A steel ball shuts off the bypass in a 200 bar water valve, and this ring is what it closes on.

- It sits in a 21 mm bore in soft brass, under a shoulder with an 18.65 mm opening. From shoulder to the plug below there is 6.9 mm; leave some end play.
- An O-ring, 17.17 x 1.78 mm, must stop water passing round the outside.
- The hardened ball, 10.32 mm, closes from below with 1.37 kN in use, 2.06 kN at proof, and drops 2 mm to open.
- A 4 mm stem tip reaches down through the ring to push the ball.
- Flow is up to 41 l/min, at up to 75 °C.
- Water pressure pushes the ring against the shoulder with 6.9 kN in use and 10.4 kN at proof.
- Fitters can't be relied on to check which way up it goes.
- 20,000 a year.

Fast water and a hard ball call for a hard edge, so the ring is 420 stainless steel, turned, hardened to 52 HRC and ground on its rim and cones.

Each end has the same cone, 25° from the axis, so either way up works. The ball touches it on a circle of 10.32 × cos 25° = 9.35 mm, between the 8.5 mm bore and the 10 mm mouth. Round the stem's tip the bore leaves 44 mm², which carries 41 l/min at 15 m/s.

At 6.5 mm high, the ring has 0.4 mm of end play. A central groove, 18.1 mm at its floor, leaves 1.45 mm for the O-ring, a squeeze of 19%. Outer edges are broken by only 0.2 mm, to keep as much bearing on the brass shoulder as possible. It still bears 118 MPa in use.

The model, in FreeCAD:

```python
"""Seat. Alike at both ends, so that it works either way up."""

from math import radians, tan

import FreeCAD as App
import Part
from FreeCAD import Vector

PLAY = 0.05
THIN_GROOVE = 2.4
SEAT_D = 21
SEAT_H = 6.5
SEAT_BORE_D, SEAT_MOUTH_D, SEAT_GROOVE_D = 8.5, 10, 18.1
SEAT_CONE = radians(25)  # from the axis; the ball seals on a circle of 9.35
SEAT_CONE_L = (SEAT_MOUTH_D - SEAT_BORE_D) / 2 / tan(SEAT_CONE)
SEAT_EDGE = 0.2  # small, to leave the body's shoulder its bearing area


def grooved(d, z, width):
    """A groove down to diameter d, from z upward."""
    base = Vector(0, 0, z)
    return Part.makeCylinder(d, width, base).cut(Part.makeCylinder(d / 2, width, base))


seat = Part.makeCylinder((SEAT_D - PLAY) / 2, SEAT_H)
seat = seat.makeChamfer(SEAT_EDGE, [e for e in seat.Edges if isinstance(e.Curve, Part.Circle)])
seat = seat.cut(grooved(SEAT_GROOVE_D, (SEAT_H - THIN_GROOVE) / 2, THIN_GROOVE))
mouth, bore = SEAT_MOUTH_D / 2, SEAT_BORE_D / 2
passage = Part.makeCylinder(bore, SEAT_H - 2 * SEAT_CONE_L, Vector(0, 0, SEAT_CONE_L)).multiFuse([
    Part.makeCone(mouth, bore, SEAT_CONE_L),
    Part.makeCone(bore, mouth, SEAT_CONE_L, Vector(0, 0, SEAT_H - SEAT_CONE_L)),
])
seat = seat.cut(passage)

result = seat
Part.show(result)
```
